Design the hub of a drive wheel for a classroom robot, 4,000 a year. Pupils push it onto the shaft by hand and pull it off again for repairs.

Datum: the wheel's inner face, outward positive. The shaft is plastic, 5.4 mm round with two flats 3.7 mm apart at their start. The flats begin at −4.5 and end at 3.5 mm, tapering 0.6° a side. The gearbox wall is at −5.6, and bolt heads reach −3.2 about 23 mm from the axis.

A silicone tyre will be poured round your hub and cured cold. Its outside is 61 mm in diameter and 25 mm wide. It won't bond to you, and it must neither creep round nor walk off sideways.

Drive torque reaches 0.08 N m, and the wheel may carry 20 N.

I mould the hub in ABS, which the cold-cured tyre doesn't harm. The rim is 52 mm across, leaving about 4.5 mm of silicone. As nothing bonds, the grip has to be in the shape. A rib 2 mm wide and 55 mm across runs round the middle and stops the tyre walking off; ten 4 mm notches in it stop creep. The mould parts and is gated at that rib, where the tyre hides the marks.

Five spokes, 3 mm thick with a 1.4 mm rib behind each, join the rim to a dished centre. A 9 mm post reaches in to −4 mm, to hold nearly the whole length of the flats, and clears the gearbox by 1.6 mm.

The socket is 0.05 mm loose on the shaft. Four small crush ribs bite 0.05 mm into the flats and do the gripping, so the press depends less on moulding tolerance. I estimate 55 N to push it on, still to be tested.

The model, in build123d:

```python
"""Wheel hub."""

import math
from build123d import *

WIDTH = 160
TYRE_W = 25
WHEEL_X = WIDTH / 2 - TYRE_W  # inner face of a wheel
DRIVE_X = 40  # a motor's axis
DRAFT = 1
SHAFT_D = 5.4
SHAFT_FLATS = 3.7
SHAFT_L = 37
FLAT_L = 8
SHAFT_TAPER = 0.6
RIM_D, RIM_WALL, RIM_EDGE_R = 52, 1.9, 0.7
KEY_RIB_D, KEY_RIB_W, KEY_NOTCHES, KEY_NOTCH_W = 55, 2, 10, 4  # keys the tyre
SPOKES, SPOKE_ROOT, SPOKE_TIP_W, SPOKE_T, SPOKE_DROP, SPOKE_FILLET = 5, 12, 5.5, 3, 2, 4
SPOKE_RIB_T, SPOKE_RIB_Z = 1.4, 15
DIMPLE_R, DIMPLE_D, DIMPLE_DEPTH = 15.5, 1.5, 0.5
DISH_D, DISH_DEPTH, DISH_WALL, DISH_STUD_D = 17, 4, 2, 7
POST_D, POST_Z = 9, -4
POST_CORE_D = 3.4
SOCKET_PLAY, CRUSH_RIB_D, SOCKET_RIB_BITE, SOCKET_RIB_L = 0.05, 0.8, 0.05, 4
SOCKET_Z = DRIVE_X + SHAFT_L / 2 - WHEEL_X
UP = (Align.CENTER, Align.CENTER, Align.MIN)


def slope(degrees):
    return math.tan(math.radians(degrees))


def placed(points, x, y, turn=0):
    c, s = math.cos(math.radians(turn)), math.sin(math.radians(turn))
    return [(x + u * c - v * s, y + u * s + v * c) for u, v in points]


def outline(points):
    with BuildSketch() as shape:
        with BuildLine():
            Polyline(*points, close=True)
        make_face()
    face = shape.sketch.face()
    return face if face.normal_at().Z > 0 else -face


def flat_round(radius, flats):
    """The section of a flatted shaft or its socket, its flats square to y."""
    with BuildSketch() as section:
        Circle(radius)
        Rectangle(3 * radius, flats, mode=Mode.INTERSECT)
    return section.sketch


def crush_rib(length):
    """A mostly sunk round rib along z, with a point to lead it in."""
    with BuildPart() as rib:
        Cylinder(CRUSH_RIB_D / 2, length, align=UP)
        chamfer(rib.edges().group_by(Axis.Z)[-1], CRUSH_RIB_D * 0.4)
    return rib.part


def spoke_top(r):
    """The star's face is flat round the dish and falls toward the rim."""
    flat_r, rim_r = DISH_D / 2 + DISH_WALL, RIM_D / 2 - RIM_WALL
    return TYRE_W - SPOKE_DROP * max(r - flat_r, 0) / (rim_r - flat_r)


def hub_hollow():
    """All that lies inside the rim and behind the star."""
    rim_r, dish_r = RIM_D / 2 - RIM_WALL, DISH_D / 2 + DISH_WALL
    floor, seam = TYRE_W - DISH_DEPTH - DISH_WALL, spoke_top(rim_r) - SPOKE_T
    with BuildPart() as hollow:
        with BuildSketch(Plane.XZ):
            add(outline([(0, 0), (rim_r + seam * slope(DRAFT), 0), (rim_r, seam), (dish_r, TYRE_W - SPOKE_T),
                         (dish_r - 0.3, floor), (0, floor)]))
        revolve()
    return hollow.part


rim_r, dish_r, mid = RIM_D / 2 - RIM_WALL, DISH_D / 2, TYRE_W / 2
seam, floor = spoke_top(rim_r) - SPOKE_T, TYRE_W - DISH_DEPTH
crest = RIM_D / 2 + mid * slope(DRAFT)
with BuildPart() as star:
    with BuildSketch(Plane.XY.offset(seam - 1)) as plan:
        corners = []
        for k in range(SPOKES):
            corners += placed([(rim_r + 1, -SPOKE_TIP_W / 2), (rim_r + 1, SPOKE_TIP_W / 2)], 0, 0, 360 * k / SPOKES)
            corners += placed([(SPOKE_ROOT, 0)], 0, 0, 360 * (k + 0.5) / SPOKES)
        add(outline(corners))
        fillet(plan.vertices().sort_by_distance((0, 0, 0))[:SPOKES], SPOKE_FILLET)
    extrude(amount=TYRE_W - seam + 1, taper=2)
    with BuildSketch(Plane.XZ):
        add(outline([(0, 0), (RIM_D / 2, 0), (RIM_D / 2, spoke_top(RIM_D / 2)), (dish_r + DISH_WALL, TYRE_W), (0, TYRE_W)]))
    revolve(mode=Mode.INTERSECT)
with BuildPart() as ribs:
    with BuildSketch(Plane.XY.offset(SPOKE_RIB_Z)):
        Rectangle(rim_r + 0.8, SPOKE_RIB_T, align=(Align.MIN, Align.CENTER))
    rib = extrude(amount=TYRE_W - SPOKE_RIB_Z, taper=-DRAFT * 0.6, mode=Mode.PRIVATE)
    with PolarLocations(0, SPOKES):
        add(rib)
    add(hub_hollow(), mode=Mode.INTERSECT)
with BuildPart() as hub:
    with BuildSketch(Plane.XZ):
        add(outline([(rim_r - 1, 0), (RIM_D / 2, 0), (crest, mid - KEY_RIB_W / 2), (crest, mid + KEY_RIB_W / 2),
                     (RIM_D / 2, TYRE_W), (rim_r + 0.1, TYRE_W), (rim_r, seam), (rim_r - 1, seam - 1)]))
    revolve()
    with BuildSketch(Plane.XY.offset(mid)):
        Circle(KEY_RIB_D / 2)
        with PolarLocations(KEY_RIB_D / 2, KEY_NOTCHES, start_angle=180 / KEY_NOTCHES):
            Rectangle(KEY_RIB_D - RIM_D, KEY_NOTCH_W, mode=Mode.SUBTRACT)
        Circle(RIM_D / 2 - 0.5, mode=Mode.SUBTRACT)
    extrude(amount=KEY_RIB_W / 2, both=True)
    add(star.part)
    add(hub_hollow(), mode=Mode.SUBTRACT)
    add(ribs.part)
    ends = [edge for edge in hub.edges().filter_by(GeomType.CIRCLE) if rim_r < edge.radius < rim_r + 1 and edge.is_closed]
    fillet([edge for edge in ends if abs(edge.arc_center.Z - mid) > mid - 0.1], RIM_EDGE_R)
    with Locations((0, 0, spoke_top(DIMPLE_R) - DIMPLE_DEPTH)):
        with PolarLocations(DIMPLE_R, SPOKES):
            Cone(DIMPLE_D / 2 - 0.1, DIMPLE_D / 2 + 0.1, 2 * DIMPLE_DEPTH, align=UP, mode=Mode.SUBTRACT)
    with Locations((0, 0, POST_Z)):
        Cone(POST_D / 2, POST_D / 2 + (floor - POST_Z) * slope(DRAFT * 0.6), floor - POST_Z - 1, align=UP)
    with Locations((0, 0, floor)):
        Cone(dish_r - 0.3, dish_r, DISH_DEPTH, align=UP, mode=Mode.SUBTRACT)
        Cone(DISH_STUD_D / 2, DISH_STUD_D / 2 - 0.2, 0.8, align=UP)
    with BuildSketch(Plane.XY.offset(SOCKET_Z - FLAT_L)):
        add(flat_round((SHAFT_D + SOCKET_PLAY) / 2, SHAFT_FLATS + SOCKET_PLAY), rotation=90)
    extrude(amount=FLAT_L, taper=SHAFT_TAPER, mode=Mode.SUBTRACT)
    chamfer(hub.faces().sort_by(Axis.Z)[0].inner_wires()[0].edges(), 0.4)
    rib_x = SHAFT_FLATS / 2 - FLAT_L * slope(SHAFT_TAPER) - SOCKET_RIB_BITE + CRUSH_RIB_D / 2
    for turn in (0, 180):
        with Locations(*[Rot(0, 0, turn) * Pos(rib_x, y, SOCKET_Z) * Rot(0, 180 - SHAFT_TAPER, 0) for y in (-0.9, 0.9)]):
            add(crush_rib(SOCKET_RIB_L))
    with Locations((0, 0, SOCKET_Z)):
        Cone(POST_CORE_D / 2, POST_CORE_D / 2 - 0.2, floor - DISH_WALL - SOCKET_Z, align=UP, mode=Mode.SUBTRACT)

result = hub.part
```
